A right-angle gearbox needs a housing round its two bevel gears. Datum: the crossing of the axes, x toward the output, z toward the motor.

- Output joint at x = 57.5: steel plate, 115 mm across flats and 130 across corners, with an 80 mm spigot 5 long, a 68 mm sleeve back to x = 30.5, M8 threads at y = ±45.1, z = ±23.8, and a 5 mm dowel at z = -50, standing out 4.75.
- Input bearings, 62 mm outside, at z = 39 to 67, on a 1.5 mm shim with a 58 mm bore. A cap 83 mm across, its flange from z = 71, clamps them with four M5 screws on a 73 mm circle at 45 degrees.
- Motor adapter at z = 88: 84 mm spigot 4 long, four M8 screws on a 104 mm circle from 30 degrees, reaching 14 down; 5 mm dowel at radius 48, 75 degrees.
- The 57 mm input gear enters from above, with its bearings on.
- Tangential force on the gear teeth 3,900 N at worst; greased; 1,500 a year.

The room for the gears is 90 mm wide behind a 71 mm neck, so no solid core could be drawn out. The housing is gravity die cast in A356 round one sand core, then bored from its two mouths.

The outside runs from a 70 mm circle at the rear to the plate's square with rounded corners. The core follows it, which leaves walls of about 8 mm at the flats. It also leaves a 76 mm tube round the input bearings, 7 mm thick, and ribs behind the screws.

The shoulder under the shim is bored to 58 mm, so the 57 mm gear passes with its shaft. The cap's floor lies at z = 70, 1 mm below its flange, so the cap presses on the bearings and not on the housing.

The output screws enter from behind, in four side pockets with 1.5 degrees of draft; each seat is spotfaced to 13 mm. On top, four bosses 25 mm across hold M8 threads 17 mm deep, because aluminium needs more thread than steel.

The model, in build123d:

```python
"""Angle housing."""

import math
from build123d import *

CLOSE = 0.015  # on an H6 bore round a bearing's outer ring
LEAD_IN = 0.8
MOUTH = 0.3
DRILL_POINT = 140
PITCH = {3: 0.5, 5: 0.8, 6: 1, 8: 1.25, 10: 1.5}
CLEARANCE = {3: 3.4, 5: 5.5, 6: 6.6, 8: 9}
BEARING_D = 62
BEARING_W = 14
BEARING_SEAT_D = BEARING_D + CLOSE
DOWEL_L = 20
DOWEL_TIGHT, DOWEL_FREE, DOWEL_PILOT = 4.98, 5.3, 4.8  # the spigot centres a joint; the dowel only clocks it, and is free in the second piece
DOWEL_DEPTH = DOWEL_L / 2 + 0.5
BODY_D = 115
X_REAR = -47.5
X_JOINT = 57.5
X_RING = 68
Z_TOP = 88
REAR_D, REAR_ROUND = 70, 5.5
CORNER_D = 130
CORNER_ANGLE = math.degrees(math.acos(BODY_D / CORNER_D))
FLAT_CROWN = 0.8  # the upper and the lower flat fall so far from the parting, as draft
CONE_D, CONE_ANGLE, CONE_FOOT = 114.5, 16, 15
BOSS_D, BOSS_L, BOSS_ROUND, BOSS_CIRCLE, BOSS_TURN = 25, 25, 10, 104, 30
PAD_X = 44.8  # a fifth, blind boss on the side of the output
POCKET_R, X_POCKET = 6.8, 47.5
POCKET_DRAFT = 1.5
SPOTFACE_D, SPOTFACE_DEPTH = 13, 1  # the drafted seat is faced under the washer
HOUSING_SCREW_CIRCLE = 102
HOUSING_SCREW_ANGLES = (CORNER_ANGLE, 180 - CORNER_ANGLE, 180 + CORNER_ANGLE, -CORNER_ANGLE)
JOINT_SPIGOT_D, JOINT_SPIGOT_L = 80, 5
ROOM_REAR, ROOM_FRONT, ROOM_ROUND = (57, -40), (93, 46), 6  # the cored room: diameter and station of each end
RIB_R, TUBE_D, Z_TUBE = 13, 76, 30  # metal that the core leaves round the screw pockets and the input bearings
NECK_D, X_NECK = 71, 25  # cored round the seat's sleeve
BOSS_THREAD = 17
ADAPTER_DOWEL_R, ADAPTER_DOWEL_ANGLE = 48, 75
BEVEL_D = 57
THROAT_D = BEVEL_D + 1  # each gear passes through the shoulder of its own bearings, and through its shim
SHIM_T = 1.5  # under each pair's outer rings; ground 1.3 to 1.7 in steps of 0.02, each of which is 0.014 of backlash
CLAMP_GAP = 1  # stays open behind whatever clamps the outer rings
Z_BEARING = 39
Z_SHOULDER = Z_BEARING + 2 * BEARING_W
SUPPORT_D = 84
SUPPORT_NOSE_L = 4
SUPPORT_SCREWS, SUPPORT_CIRCLE, SUPPORT_THREAD = 4, 73, 11
Z_SUPPORT_BORE = Z_SHOULDER + SUPPORT_NOSE_L - CLAMP_GAP
PLATE_T = X_RING - X_JOINT
SEAT_DOWEL_ANGLE = 270
SCREW_CIRCLE = 100
FOOT = (Align.CENTER, Align.CENTER, Align.MIN)
HEAD = (Align.CENTER, Align.CENTER, Align.MAX)


def polar(radius, angle):
    return radius * math.cos(math.radians(angle)), radius * math.sin(math.radians(angle))


def ring_of(circle, count, first=0):
    return [polar(circle / 2, first + 360 / count * k) for k in range(count)]


def point_of(d):
    """The length of a drill's point."""
    return d / 2 / math.tan(math.radians(DRILL_POINT / 2))


def core_of(size):
    return round(size - PITCH[size] + 0.01, 1)


def drilled_for(size, depth):
    return depth + 3 * PITCH[size]


BOSS_POINTS = ring_of(BOSS_CIRCLE, 4, BOSS_TURN)
HOUSING_SCREW_POINTS = [polar(HOUSING_SCREW_CIRCLE / 2, a) for a in HOUSING_SCREW_ANGLES]
SUPPORT_POINTS = ring_of(SUPPORT_CIRCLE, SUPPORT_SCREWS, 45)
ADAPTER_DOWEL = polar(ADAPTER_DOWEL_R, ADAPTER_DOWEL_ANGLE)
SEAT_DOWEL = polar(SCREW_CIRCLE / 2, SEAT_DOWEL_ANGLE)
SEAT_DOWEL_DEPTH = (DOWEL_L - PLATE_T) / 2 + 1


def chamfered(rows, side):
    """An outline as (radius, z) with its chamfers cut. side is 1 for an outside and -1 for a bore."""
    corners = [Vector(row[0] / 2, row[1]) for row in rows]
    corners = [corners[0] - Vector(side, 0), *corners, corners[-1] - Vector(side, 0)]
    points = []
    for row, before, corner, after in zip(rows, corners, corners[1:], corners[2:]):
        cut = [corner + (other - corner).normalized() * row[2] for other in (before, after)] if len(row) > 2 else [corner]
        points += [(p.X, p.Y) for p in cut]
    return points


def half_section(outside, bore=None):
    """The sketch that is revolved about z."""
    inside = chamfered(bore, -1) if bore else [(0, outside[0][1]), (0, outside[-1][1])]
    with BuildSketch(Plane.XZ) as section:
        Polygon(*chamfered(outside, 1), *inside[::-1], align=None)
    return section.sketch


def hole_tool(d, depth, core=None, core_depth=None, mouth=MOUTH):
    """A hole from z = 0 downward with a chamfered mouth; if it is blind, the core drill runs on below it."""
    rows = [(core, -core_depth), (core, -depth)] if core else []
    rows += [(d, -depth), (d, -mouth), (d + 2 * mouth, 0)]
    tip = -core_depth - point_of(core) if core else -depth
    with BuildPart() as tool:
        revolve(half_section(rows, [(0, tip), (0, 0)]), Axis.Z)
    return tool.part


def tapped(size, depth):
    return hole_tool(size, depth, core_of(size), drilled_for(size, depth))


def reamed(d, depth):
    return hole_tool(d, depth, DOWEL_PILOT, depth + 1.5)


def drilled(d, depth, mouth=MOUTH):
    with BuildPart() as tool:
        revolve(half_section([(d, -depth), (d, -mouth), (d + 2 * mouth, 0)], [(0, -depth - point_of(d)), (0, 0)]), Axis.Z)
    return tool.part


def band(d, start, end, bore=0):
    """A disc or ring between two heights."""
    with BuildPart() as tool:
        with BuildSketch(Plane.XY.offset(start)):
            Circle(d / 2)
            if bore:
                Circle(bore / 2, mode=Mode.SUBTRACT)
        extrude(amount=end - start)
    return tool.part


def on_top(z, points):
    return Locations(*[Pos(x, y, z) for x, y in points])


ALONG = Plane.YZ  # z along the output axis


def body_outline(x, d, flats):
    """The housing across the output axis: a circle, or a square with turned corners, in ten matching edges."""
    shoulder = math.degrees(math.asin((BODY_D - 2 * FLAT_CROWN) / CORNER_D))
    stations = [-CORNER_ANGLE, CORNER_ANGLE, shoulder, 90, 180 - shoulder]
    stations += [180 + angle for angle in (*stations, 180 - CORNER_ANGLE)]
    edges = []
    for k, (first, last) in enumerate(zip(stations, stations[1:])):
        start, middle, end = ((x, *polar((BODY_D if flats and angle % 90 == 0 else d) / 2, angle)) for angle in (first, (first + last) / 2, last))
        edges.append(Edge.make_line(start, end) if flats and k % 5 in (0, 2, 3) else Edge.make_three_point_arc(start, middle, end))
    return Wire(edges)


def boss(length):
    with BuildPart() as part:
        Cylinder(BOSS_D / 2, length, align=HEAD)
        fillet(part.edges().sort_by(Axis.Z)[0], BOSS_ROUND)
    return part.part


def screw_pockets():
    """Four pockets along the output axis: one wall and the seat have draft for the die, the other wall flares along the radius."""
    centre = Vector(HOUSING_SCREW_POINTS[0])
    upper, inner, lower = (centre + Vector(polar(POCKET_R, a)) for a in (CORNER_ANGLE + 90, CORNER_ANGLE + 180, -90 - POCKET_DRAFT))
    with BuildSketch(ALONG.offset(X_POCKET)) as outlines:
        with BuildLine():
            ThreePointArc(upper, inner, lower)
            Polyline(lower, lower + Vector(polar(20, -POCKET_DRAFT)), upper + Vector(polar(20, CORNER_ANGLE)), upper)
        make_face()
        mirror(about=Plane.XZ)
        mirror(about=Plane.YZ)
    with BuildPart() as pockets:
        extrude(outlines.sketch, X_POCKET - X_REAR, dir=(-1, 0, 0))
        with BuildSketch():
            Polygon((X_REAR, -CORNER_D / 2), (X_POCKET, -CORNER_D / 2), (X_POCKET - CORNER_D / 2 * math.tan(math.radians(POCKET_DRAFT)), 0),
                    (X_POCKET, CORNER_D / 2), (X_REAR, CORNER_D / 2), align=None)
        extrude(amount=BODY_D / 2, both=True, mode=Mode.INTERSECT)
    return pockets.part


def housing_skin(stock=0, spare=0):
    """The outside. As cast, cone and bosses run on through the stock on the motor face, and the cone's rim has a little to spare."""
    with BuildPart() as skin:
        add(Solid.make_loft([body_outline(X_REAR, REAR_D, False), body_outline(X_JOINT, CORNER_D, True)], ruled=True))
        fillet(skin.faces().sort_by(Axis.X)[0].edges(), REAR_ROUND)
        height, flare = Z_TOP - CONE_FOOT, math.tan(math.radians(CONE_ANGLE))
        with Locations((0, 0, CONE_FOOT)):
            Cone(CONE_D / 2 - height * flare, CONE_D / 2 + stock * flare + spare, height + stock, rotation=(0, 0, 90), align=FOOT)
        with on_top(Z_TOP + stock, [*BOSS_POINTS, (PAD_X, 0)]):
            add(boss(BOSS_L + stock))
        add(screw_pockets(), mode=Mode.SUBTRACT)
    return skin.part


def housing_room():
    """What the sand core leaves free: a cone that follows the outside, less the ribs behind the pockets and the tube round the input bearings."""
    with BuildPart() as room:
        with Locations(ALONG.offset(ROOM_REAR[1])):
            Cone(ROOM_REAR[0] / 2, ROOM_FRONT[0] / 2, ROOM_FRONT[1] - ROOM_REAR[1], align=FOOT)
        fillet(room.edges().filter_by(GeomType.CIRCLE), ROOM_ROUND)
        with Locations(ALONG.offset(X_REAR)), Locations(*HOUSING_SCREW_POINTS):
            Cylinder(RIB_R, X_JOINT - X_REAR, align=FOOT, mode=Mode.SUBTRACT)
        add(band(TUBE_D, Z_TUBE, Z_TOP), mode=Mode.SUBTRACT)
        with Locations(ALONG.offset(X_NECK)):
            Cylinder(NECK_D / 2, X_JOINT - X_NECK, align=FOOT)
    return room.part


Z_SHIM, Z_THROAT = Z_BEARING - SHIM_T, Z_TUBE - 12
INPUT_BORES = [(THROAT_D, Z_THROAT), (THROAT_D, Z_SHIM), (BEARING_SEAT_D, Z_SHIM), (BEARING_SEAT_D, Z_SUPPORT_BORE - LEAD_IN),
               (BEARING_SEAT_D + 2 * LEAD_IN, Z_SUPPORT_BORE), (SUPPORT_D, Z_SUPPORT_BORE), (SUPPORT_D, Z_TOP - LEAD_IN), (SUPPORT_D + 2 * LEAD_IN, Z_TOP)]
JOINT_RECESS = JOINT_SPIGOT_L + 0.5

with BuildPart() as housing:
    add(housing_skin())
    add(housing_room(), mode=Mode.SUBTRACT)
    revolve(half_section(INPUT_BORES), Axis.Z, mode=Mode.SUBTRACT)
    with on_top(Z_SUPPORT_BORE, SUPPORT_POINTS):
        add(tapped(5, SUPPORT_THREAD), mode=Mode.SUBTRACT)
    with on_top(Z_TOP, BOSS_POINTS):
        add(tapped(8, BOSS_THREAD), mode=Mode.SUBTRACT)
    with on_top(Z_TOP, [ADAPTER_DOWEL]):
        add(reamed(DOWEL_TIGHT, DOWEL_DEPTH), mode=Mode.SUBTRACT)
    with Locations(ALONG.offset(X_JOINT)):
        add(hole_tool(JOINT_SPIGOT_D, JOINT_RECESS, mouth=LEAD_IN), mode=Mode.SUBTRACT)
        with Locations(*HOUSING_SCREW_POINTS):
            add(hole_tool(CLEARANCE[8], X_JOINT - X_POCKET + 1), mode=Mode.SUBTRACT)
        with Locations(SEAT_DOWEL):
            add(drilled(DOWEL_FREE, SEAT_DOWEL_DEPTH), mode=Mode.SUBTRACT)
    with Locations(ALONG.offset(X_POCKET)), Locations(*HOUSING_SCREW_POINTS):
        Cylinder(SPOTFACE_D / 2, SPOTFACE_DEPTH, align=HEAD, mode=Mode.SUBTRACT)

result = housing.part
```
